Your part closes the idle end of a balancing cylinder and hangs the cylinder on a robot's column. We make 400 a year.

Datum: the barrel's end face, on its axis. The barrel is 120 mm outside and has a 73 mm recess, 4 deep, to centre you; it has no floor, but narrows from there in a cone to the 70 mm bore. It can take eight M8 threads on a 100 mm circle, at whatever angles you choose. The pivot's centre lies 101 mm behind the face, its axis square to the barrel's. There sits a spherical roller bearing, 40 x 80 x 28 mm, centred on the barrel's axis. Spacers on both sides leave 42 mm between their rims; their 47.6 mm hubs reach in to the bearing.

The cylinder pulls with up to 45 kN, rising and falling with each robot cycle. The chamber behind the piston, 70 mm in bore, must breathe through a filter with an M10x1 thread, 8 long. Dusty, damp surroundings.

A flange with an eye square to it would waste much metal if cut from solid. At 400 a year a sand casting in ductile iron pays, parted through the eye's middle plane with 2° of draft.

The lug is 102 mm wide and 36 thick, and the eye is faced to 40, which leaves 1 mm to each spacer. Round the 80 mm bearing the wall is about 11 mm: 45,000 / (2 x 11 x 36) = 57 MPa. The bearing is pressed in from one side against a 72 mm shoulder.

The flange is 20 mm thick under the screws. They stand 45° and 75° from the lug's plane, on both sides, so every head clears the lug; even spacing would put some under it. Each carries 5.6 kN. A 72.94 mm spigot enters the barrel's recess. The filter screws into a flat on the rim, and two 5 mm drillings join it to the chamber.

CAD program (build123d, mm):

```python
"""Barrel foot."""

import math
from collections import namedtuple
from functools import cache
from build123d import *

STOCK = 3
DRAFT = 2
CAST_FILLET = 5
LEAD_IN = 1
PRESS_FIT = 0.03
PILOT_PLAY = 0.06
DRILL_POINT = 140
PITCH = {3: 0.5, 4: 0.7, 5: 0.8, 6: 1, 8: 1.25, 10: 1.5, 12: 1.75, 16: 2, 20: 2.5, 24: 3}  # ISO 261
CLEAR = {3: 3.4, 4: 4.5, 5: 5.5, 6: 6.6, 8: 9, 10: 11, 12: 13.5, 16: 17.5, 20: 22, 24: 25}  # ISO 273
CAP_HEAD = {3: 5.5, 4: 7, 5: 8.5, 6: 10, 8: 13, 10: 16, 12: 18, 16: 24}  # ISO 4762
Bolts = namedtuple("Bolts", "count m circle long")
Stud = namedtuple("Stud", "d high m long pitch", defaults=(None,))  # a round body on a thread
Ring = namedtuple("Ring", "bore d wide")
EYE_D = 100
EYE_THICK = 40
EYE_SHOULDER = 72
EYE_BEARING = Ring(40, 80, 28)
BARREL = Ring(70, 120, 323)
BARREL_SCREWS = Bolts(8, 8, 100, 35)
BARREL_MOUTH = (73, 4)
BARREL_FLOOR, REAR_EYE_LONG, REAR_EYE_LUG, BARREL_SCREW_AT = 20, 81, (102, 36), (45, 75)
BREATHER = Stud(12, 12, 10, 8, 1)
BREATHER_WAY = 5
BREATHER_AT = 28
EYE_LIP = (EYE_THICK - EYE_BEARING.wide) / 2
CUT, KEEP, ASIDE = Mode.SUBTRACT, Mode.INTERSECT, Mode.PRIVATE
MIDDLE = ((0, 0),)
Facing = namedtuple("Facing", "name plane d high spots", defaults=(STOCK + 1, MIDDLE))
Bore = namedtuple("Bore", "name plane d depth lead spots", defaults=(0, MIDDLE))  # a fit has a lead-in, or None where no cutter reaches
Pocket = namedtuple("Pocket", "name plane long wide r depth")
Slotted = namedtuple("Slotted", "name plane long wide depth")
Drilled = namedtuple("Drilled", "name plane d depth spots", defaults=(MIDDLE,))
Reamed = namedtuple("Reamed", "name plane d depth spots chip_room point", defaults=(MIDDLE, 2, DRILL_POINT))
Tapped = namedtuple("Tapped", "name plane d depth spots pitch", defaults=(MIDDLE, None))


def top(x=0, y=0, z=0):
    return Plane((x, y, z), (1, 0, 0), (0, 0, 1))


def under(x=0, y=0, z=0):
    return Plane((x, y, z), (1, 0, 0), (0, 0, -1))


def right(x=0, y=0, z=0):
    return Plane((x, y, z), (1, 0, 0), (0, -1, 0))


def ahead(x=0, y=0, z=0):
    return Plane((x, y, z), (0, 1, 0), (1, 0, 0))


def flipped(plane):
    return Plane(plane.origin, plane.x_dir, -plane.z_dir)


def polar(r, angle, about=(0, 0)):
    return about[0] + r * math.cos(math.radians(angle)), about[1] + r * math.sin(math.radians(angle))


def corners(x, y):
    return [(x, y), (-x, y), (-x, -y), (x, -y)]


def disc(plane, d, start, end, spots=MIDDLE, mode=Mode.ADD, bore=0):
    with BuildSketch(plane.offset(start)) as sketch:
        with Locations(*spots):
            Circle(d / 2)
            if bore:
                Circle(bore / 2, mode=CUT)
    return extrude(sketch.sketch, end - start, dir=plane.z_dir, mode=mode)


def slab(plane, long, wide, start, end, r=0, spots=MIDDLE, mode=Mode.ADD, taper=0):
    with BuildSketch(plane.offset(start)) as sketch:
        with Locations(*spots):
            RectangleRounded(long, wide, r) if r else Rectangle(long, wide)
    return extrude(sketch.sketch, end - start, dir=plane.z_dir, taper=taper, mode=mode)


def prism(plane, outline, start, end, r=0, mode=Mode.ADD, taper=0):
    with BuildSketch(plane.offset(start)) as sketch:
        Polygon(*outline, align=None)
        if r:
            fillet(sketch.vertices(), r)
    return extrude(sketch.sketch, end - start, dir=plane.z_dir, taper=taper, mode=mode)


def turned(plane, profile, mode=Mode.ADD):
    """Revolves a half section of (radius, height) or (radius, height, corner radius) about the plane's normal."""
    with BuildSketch(Plane(plane.origin, plane.x_dir, -plane.y_dir)) as sketch:
        Polygon(*[p[:2] for p in profile], align=None)
        for r, z, corner in (p for p in profile if len(p) == 3):
            fillet(sketch.vertices().sort_by_distance((r, z, 0))[0], corner)
    return revolve(sketch.sketch, Axis(plane.origin, plane.z_dir), mode=mode)


def pitch_of(hole):
    return hole.pitch or PITCH[hole.d]


def pilot_of(hole):
    """Diameter and full depth of the drill that opens a hole."""
    if isinstance(hole, Tapped):
        return round(hole.d - pitch_of(hole) + 0.01, 1), hole.depth + 2 * pitch_of(hole)
    if isinstance(hole, Reamed):
        return round(hole.d, 1) - 0.25, hole.depth + hole.chip_room
    return hole.d, hole.depth


def half_section(cut):
    r = cut.d / 2
    if isinstance(cut, Facing):
        return [(0, 0), (r, 0), (r, cut.high), (0, cut.high)]
    if isinstance(cut, Bore):
        mouth = [(r, -cut.lead), (r + cut.lead, 0)] if cut.lead else [(r, 0)]
        return [(0, -cut.depth), (r, -cut.depth), *mouth, (0, 0)]
    drill, deep = pilot_of(cut)
    wall = dict.fromkeys([(drill / 2, -deep), (drill / 2, -cut.depth), (r, -cut.depth)])
    return [(0, -deep - drill / 2 / math.tan(math.radians(getattr(cut, "point", DRILL_POINT) / 2))), *wall, (r, 0), (0, 0)]


def machine(cuts):
    """Takes facings, bores, pockets, slots and holes out of the part that is being built."""
    for cut in cuts:
        if isinstance(cut, Pocket):
            slab(cut.plane, cut.long, cut.wide, -cut.depth, 0, cut.r, mode=CUT)
        elif isinstance(cut, Slotted):
            with BuildSketch(cut.plane) as slot:
                SlotOverall(cut.long, cut.wide)
            extrude(slot.sketch, -cut.depth, mode=CUT)
        else:
            tool = turned(Plane.XY, half_section(cut), ASIDE)
            with Locations(*[cut.plane.location * Pos(*spot) for spot in cut.spots]):
                add(tool, mode=CUT)


def screw_holes(name, plane, screw, grip, spots=MIDDLE):
    """Blind tapped holes for screws that first pass through grip."""
    pitch = getattr(screw, "pitch", None)
    return Tapped(name, plane, screw.m, screw.long - grip + 1.5 * (pitch or PITCH[screw.m]), spots, pitch)


BARREL_FOOT_SCREWS = [spot for angle in BARREL_SCREW_AT for spot in corners(*polar(BARREL_SCREWS.circle / 2, angle))]
REAR_EYE, BREATHER_SEAT = right(z=-REAR_EYE_LONG), right(0, 2 - BARREL.d / 2, BARREL_FLOOR / 2 - 1)


def bearing_seat(face):
    return [Bore("bearing seat", face, EYE_BEARING.d - PRESS_FIT, EYE_THICK - EYE_LIP, LEAD_IN), Bore("shoulder", face.offset(EYE_LIP - EYE_THICK), EYE_SHOULDER, EYE_LIP + 0.5)]


FOOT_PILOT = BARREL_MOUTH[0] - PILOT_PLAY


@cache
def barrel_foot_skin():
    """Flange and lug, parted in the eye's middle plane; the screws' seats lie on z = 0."""
    r, half, lean = BARREL.d / 2 + 1, EYE_THICK / 2 + STOCK, math.tan(math.radians(DRAFT))
    front, (wide, thick) = BARREL_FLOOR + BARREL_MOUTH[1] + STOCK, REAR_EYE_LUG
    with BuildPart() as flange:
        disc(top(), BARREL.d, -2 * STOCK, front + STOCK)
        prism(ahead(), [(0, -STOCK), (r, r * lean - STOCK), (r, front - r * lean), (0, front), (-r, front - r * lean), (-r, r * lean - STOCK)], -r, r, mode=KEEP)
    with BuildPart() as skin:
        with BuildSketch(REAR_EYE):
            Circle(wide / 2)
            Rectangle(wide, REAR_EYE_LONG, align=(Align.CENTER, Align.MIN))
        extrude(amount=thick / 2, both=True, taper=DRAFT)
        add(flange.part)
        fillet(skin.edges(Select.NEW), CAST_FILLET)
        turned(REAR_EYE, [(0, -half), (EYE_D / 2 - 6, -half), (EYE_D / 2 - 1, -thick / 2), (EYE_D / 2 - 1, thick / 2), (EYE_D / 2 - 6, half), (0, half)])
    return skin.part


def barrel_foot_room():
    with BuildPart() as room:
        disc(REAR_EYE, EYE_SHOULDER - 2 * STOCK, -EYE_THICK / 2 - 2 * STOCK, EYE_THICK / 2 + 2 * STOCK)
    return room.part


def barrel_foot_cuts():
    outer, inner, seat = REAR_EYE.offset(EYE_THICK / 2), flipped(REAR_EYE).offset(EYE_THICK / 2), CAP_HEAD[BARREL_SCREWS.m] + 3
    pilot = top(0, -BREATHER_AT, BARREL_FLOOR + BARREL_MOUTH[1])
    return {"inner side": [Facing("eye", inner, EYE_D + 4)],
            "outer side": [Facing("eye", outer, EYE_D + 4), *bearing_seat(outer), Facing("breather seat", BREATHER_SEAT, seat), screw_holes("breather", BREATHER_SEAT, BREATHER, 0),
                           Drilled("its way", BREATHER_SEAT, BREATHER_WAY, BARREL.d / 2 - BREATHER_AT)],
            "pilot side": [Drilled("screws", top(z=BARREL_FLOOR), CLEAR[BARREL_SCREWS.m], BARREL_FLOOR + STOCK, BARREL_FOOT_SCREWS),
                           Drilled("way from the idle chamber", pilot, BREATHER_WAY, pilot.origin.Z - BREATHER_SEAT.origin.Z + 3)],
            "back": [Facing("screw seats", under(), seat, STOCK, BARREL_FOOT_SCREWS)]}


r, high = FOOT_PILOT / 2, BARREL_MOUTH[1]
with BuildPart() as foot:
    add(barrel_foot_skin())
    add(barrel_foot_room(), mode=CUT)
    turned(top(z=BARREL_FLOOR), [(0, high), (r - LEAD_IN, high), (r, high - LEAD_IN), (r, 0), (BARREL.d, 0), (BARREL.d, high + 2 * STOCK), (0, high + 2 * STOCK)], CUT)
    for cuts in barrel_foot_cuts().values():
        machine(cuts)

result = foot.part
```
